This is the insulating body of a 24 kV outdoor fuse; it holds quartz sand and a wound core, and contains the arc's pressure. Measured from either end face, a metal cap with a 50 mm bore and a 1 mm inside corner radius covers the first 16 mm, and the end faces must be 440 mm apart. The last 2 mm of each collar is rolled in to 48 mm inside, through a 45° slope, and must grip the body. Under that rim goes a silicone ring of 44.6 mm bore with a band 1.7 mm thick; its 1.5 mm wide bead lies just beyond the collar.

Inside, metal tabs 35 mm across must slide through with about 1 mm to spare all round. The surface may reach 195 °C, and at least 384 mm of it must separate the caps. We need 30,000 a year.

Heat, rain and high voltage on one surface point to glazed porcelain. An extruded blank is turned green, glazed and fired; the grooves, seats and ends are ground afterwards, since firing shrinkage would spoil the fits.

The bore is 37 mm, which gives the 35 mm tabs their 1 mm all round. With 50 mm outside, the wall is 6.5 mm. Each end seat is ground to 49.7 mm, leaving 0.15 mm all round for adhesive in the cap, and a 1 mm chamfer clears the cap's inside corner.

The groove's floor is 45.4 mm across, so the ring sits stretched by about 2%. Porcelain 4.2 mm thick remains beneath it, and the floor's corners have 0.5 mm radii to limit stress. The groove's outer side rises at 45° from 48 to 49.7 mm: that is the flank the rolled rim grips. Between the collars 440 - 2 × 16 = 408 mm of surface remains. Resistance to arc pressure must be tested.

The model, in OpenSCAD:

```openscad
// Tube. Porcelain body at its ground size; z = 0 is midway between the end faces.
// For the fired blank, set stock to what is left on the grooves, seats and ends for grinding.

$fn = 96;

BODY_L = 442;
CAP_T = 1;
COLLAR_D = 52;
COLLAR_L = 17;
RIM_L = 3;  // the collar's rim, rolled down the flank of the tube's groove
RIM_IN = 1;
TUBE_D = 50;
TUBE_L = BODY_L - 2 * CAP_T;
TUBE_BORE = 37;
TUBE_SEAT_D = 49.7;
TUBE_CHAMFER = 1;
GROOVE_D = 45.4;
GROOVE_R = 0.5;
BEAD_W = 1.5;
MITRE = tan(45 / 2);  // a 45 degree bend lies this far on, per thickness, on a wall's other face
TUBE_END = TUBE_L / 2;
SEAL_AT = BODY_L / 2 - COLLAR_L - BEAD_W;
FLANK_AT = SEAL_AT + BEAD_W + RIM_L - RIM_IN + MITRE * CAP_T;
FLANK_R = COLLAR_D / 2 - RIM_IN - CAP_T;
stock = 0;

end = TUBE_END + stock;
groove_r = GROOVE_D / 2 + stock;
flank_r = FLANK_R + stock;
seat_r = TUBE_SEAT_D / 2 + stock;
chamfer = TUBE_CHAMFER + 2 * stock;

module half_section() {
    polygon([
        [TUBE_BORE / 2, 0], [TUBE_D / 2, 0], [TUBE_D / 2, SEAL_AT], [groove_r, SEAL_AT],
        [groove_r, FLANK_AT], [flank_r, FLANK_AT], [seat_r, FLANK_AT + seat_r - flank_r],
        [seat_r, end - chamfer], [seat_r - chamfer, end], [TUBE_BORE / 2, end]
    ]);
}

module section() {
    // rounds the inner corners, at the bottom of the grooves
    offset(r = -GROOVE_R) offset(delta = GROOVE_R) {
        half_section();
        mirror([0, 1]) half_section();
    }
}

module tube() {
    rotate_extrude() section();
}

tube();
```
